- Outer wall of a toy robot's chassis, built by children from a block system: 8 mm grid, 4.8 mm holes, 8 mm thick blocks.
- Datum: the plate's centre, x forward, z up.
- Two upright posts plug into its inner face at x = -88 and -8, each with studs at z = -16, 0 and 16.
- An arm plugs in with studs at x = 56, 72 and 88, z = 16. All studs are 3.6 mm long.
- Two plastic axles, 4.6 mm across, turn in it at x = -40 and 16, z = -16. When a track is held fast, the rear one loads its hole with up to about 25 N.
- Other kits also join blocks edge to edge, by studs and 4.8 mm sockets that take turns.
- The block system sets five 6 mm holes in this plate: at x = -48, 0 and 48, z = 16; at x = 48, z = -16; and at x = 88, z = 0.
- Used indoors; dropped and trodden on.
- The press takes parts up to 210 mm long.
- 40,000 a year.

The outermost studs lie at x = ±88 and z = ±16, so the grid gives 23 × 5 holes and a plate of 184 × 40 × 8 mm. End studs bring it to 191 mm, inside the press's limit.

It is injection moulded in ABS, which is tough and holds the size of the holes. A solid 8 mm plate would cool slowly and sink, so it is a 2 mm web in mid-thickness with a 1.1 mm rim and a 7 mm ring round each hole. The mould parts through the middle. Each hole is straight for 2.8 mm either way, where studs grip and axles run with 0.2 mm of play, then opens by 0.1 mm at the faces as a lead-in.

The edge sockets are 3.75 mm deep and need a slide on each edge. The edge studs are cored across, 1.8 mm, to keep them from sinking. Each grips by three fine ribs, 0.05 mm tight, so that a hand can plug a long row. Five holes are 6 mm wide, in 8 mm rings.

The model, in build123d:

```python
"""Side plate, laid flat about its centre: x forward, y up (the brief's z), z through the thickness."""

import math
from functools import cache
from build123d import *

PITCH = 8
ROWS = 5
HOLE, WIDE_HOLE = 4.8, 6
LAND, MOUTH = 2.8, 0.1  # a hole is straight this far from the parting, and opens by this much toward its mouth
STUD_TIGHT = 0.05
STUD_LENGTH, STUD_LEAD, STUD_CORE = 3.6, 0.7, 1.8
STUD_RIBS, STUD_RIB, STUD_PLAY = 3, 0.7, 0.2  # the play between the ribs takes up the scatter of a long row
SOCKET_DEPTH, SOCKET_BOSS = 3.75, 6.6
RING, WIDE_RING = 7, 8
RIM = 1.1
WEB = 2
DRAFT, FULL_DRAFT = 0.5, 1  # on ribs and flat faces; on round faces and shells
LONG_PLATE = 23
LONG_PLATE_WIDE = [(5, 4), (11, 4), (17, 4), (17, 0), (22, 2)]  # column and row of the wide holes
DOWN = (Align.CENTER, Align.CENTER, Align.MAX)


def lean(height, draft=DRAFT):
    return abs(height) * math.tan(math.radians(draft))


def stations(count):
    return [(k - (count - 1) / 2) * PITCH for k in range(count)]


def inset(outline, by):
    return Face(outline.face().outer_wire().offset_2d(-by, kind=Kind.INTERSECTION))


def drafted(outline, root, tip, draft=DRAFT):
    """An outline drawn from the height root to the height tip, with draft toward the tip."""
    with BuildPart() as body:
        loft([Pos(Z=root) * outline.face(), Pos(Z=tip) * inset(outline, lean(tip - root, draft))], ruled=True)
    return body.part


def parted(outline, thick, draft=DRAFT):
    """An outline drawn both ways from the parting, with draft."""
    with BuildPart() as body:
        for side in (1, -1):
            add(drafted(outline, 0, side * thick / 2, draft))
    return body.part


@cache
def peg(diameter, length, root=0.3):
    """A round peg along z with a lead-in; at the size of a hole, the socket for a stud."""
    with BuildPart() as pin:
        with BuildSketch(Plane.XZ):
            Polygon((0, -root), (diameter / 2, -root), (diameter / 2, length - STUD_LEAD),
                    (diameter / 2 - STUD_LEAD / 2, length), (0, length), align=None)
        revolve(axis=Axis.Z)
    return pin.part


@cache
def stud():
    """A stud along z. It clears its hole, and grips by fine ribs that give, so that a hand can plug it and the ring doesn't split."""
    foot, crest = HOLE / 2 - 0.5, HOLE / 2 + 0.1
    with BuildPart() as pin:
        with BuildSketch():
            with PolarLocations(0, STUD_RIBS, start_angle=90):
                Polygon((foot, -STUD_RIB - 0.1), (crest, 0.1 - STUD_RIB / 2), (crest, STUD_RIB / 2 - 0.1), (foot, STUD_RIB + 0.1), align=None)
            Circle((HOLE + STUD_TIGHT) / 2, mode=Mode.INTERSECT)
            Circle((HOLE - STUD_PLAY) / 2)
        extrude(amount=PITCH, both=True)
        add(peg(HOLE + 2 * STUD_TIGHT, STUD_LENGTH), mode=Mode.INTERSECT)
    return pin.part


@cache
def edge_stud():
    """A stud on a block's edge, cored across."""
    with BuildPart() as pin:
        add(stud())
        with Locations((0, 0, STUD_LENGTH / 2 - 0.2)):
            Cylinder(STUD_CORE / 2, 2 * HOLE, rotation=(0, 90, 0), mode=Mode.SUBTRACT)
    return pin.part


def edge_plane(x, y, way):
    return Plane((x, y, 0), x_dir=(0, 0, 1), z_dir=way)


def edge_places(columns, rows, width, studs):
    """Studs and sockets take turns along each edge, and each stud lies opposite a socket."""
    first, second = (0, 1) if studs else (1, 0)
    places = []
    for side, start in ((1, first), (-1, second)):
        places += [edge_plane(x, side * width / 2, (0, side, 0)) for x in stations(columns)[start::2]]
        places += [edge_plane(side * columns * PITCH / 2, y, (side, 0, 0)) for y in stations(rows)[start::2]]
    return places


def sockets(columns, rows):
    """The places of a block's sockets; a block with a single row has none at its ends."""
    return [place for place in edge_places(columns, rows, rows * PITCH, False) if rows > 1 or place.z_dir.Y]


def tray(outline, thick, web):
    """A rim round a web, drafted from the parting in the middle."""
    with BuildPart() as body:
        add(parted(outline, thick, FULL_DRAFT))
        for side in (1, -1):
            add(drafted(inset(outline, RIM + lean(thick / 2, FULL_DRAFT)), side * thick / 2, side * web / 2, FULL_DRAFT), mode=Mode.SUBTRACT)
    return body.part


@cache
def ring(diameter, thick):
    """The boss round a hole, drafted toward both faces."""
    face = diameter / 2 - lean(thick / 2, FULL_DRAFT)
    with BuildPart() as boss:
        with BuildSketch(Plane.XZ):
            Polygon((0, -thick / 2), (face, -thick / 2), (diameter / 2, 0), (face, thick / 2), (0, thick / 2), align=None)
        revolve(axis=Axis.Z)
    return boss.part


@cache
def bore(diameter, land=LAND):
    """A hole through a block, with a lead-in from each face."""
    with BuildPart() as hole:
        with BuildSketch(Plane.XZ):
            Polygon((0, -PITCH / 2), ((diameter + MOUTH) / 2, -PITCH / 2), (diameter / 2, -land), (diameter / 2, land),
                    ((diameter + MOUTH) / 2, PITCH / 2), (0, PITCH / 2), align=None)
        revolve(axis=Axis.Z)
    return hole.part


def rectangle(length, width, corner=0.4):
    with BuildSketch() as outline:
        RectangleRounded(length, width, corner)
    return outline.sketch


columns = LONG_PLATE
rows = ROWS
wide = LONG_PLATE_WIDE

xs, ys = stations(columns), stations(rows)
wide_holes = [(xs[i], ys[j]) for i, j in wide]
holes = [(x, y) for x in xs for y in ys if (x, y) not in wide_holes]
with BuildPart() as part:
    add(tray(rectangle(columns * PITCH, rows * PITCH), PITCH, WEB))
    with Locations(*holes):
        add(ring(RING, PITCH))
    for x, y in wide_holes:
        with Locations((x, y)):
            add(ring(WIDE_RING, PITCH))
        for u, v in holes:
            if math.dist((x, y), (u, v)) == PITCH:
                with Locations(((x + u) / 2, (y + v) / 2)):
                    Box(3, 3, PITCH - 1)  # tie to the next ring
    with Locations(*sockets(columns, rows)):
        with Locations((0, 0, -RIM / 2)):
            Cylinder(SOCKET_BOSS / 2, PITCH / 4, align=DOWN)
    with Locations(*holes):
        add(bore(HOLE), mode=Mode.SUBTRACT)
    for place in wide_holes:
        with Locations(place):
            add(bore(WIDE_HOLE), mode=Mode.SUBTRACT)
    with Locations(*[place.location * Rot(X=180) for place in sockets(columns, rows)]):
        add(peg(HOLE, SOCKET_DEPTH), mode=Mode.SUBTRACT)
    with Locations(*edge_places(columns, rows, rows * PITCH, True)):
        add(edge_stud())

result = part.part
```
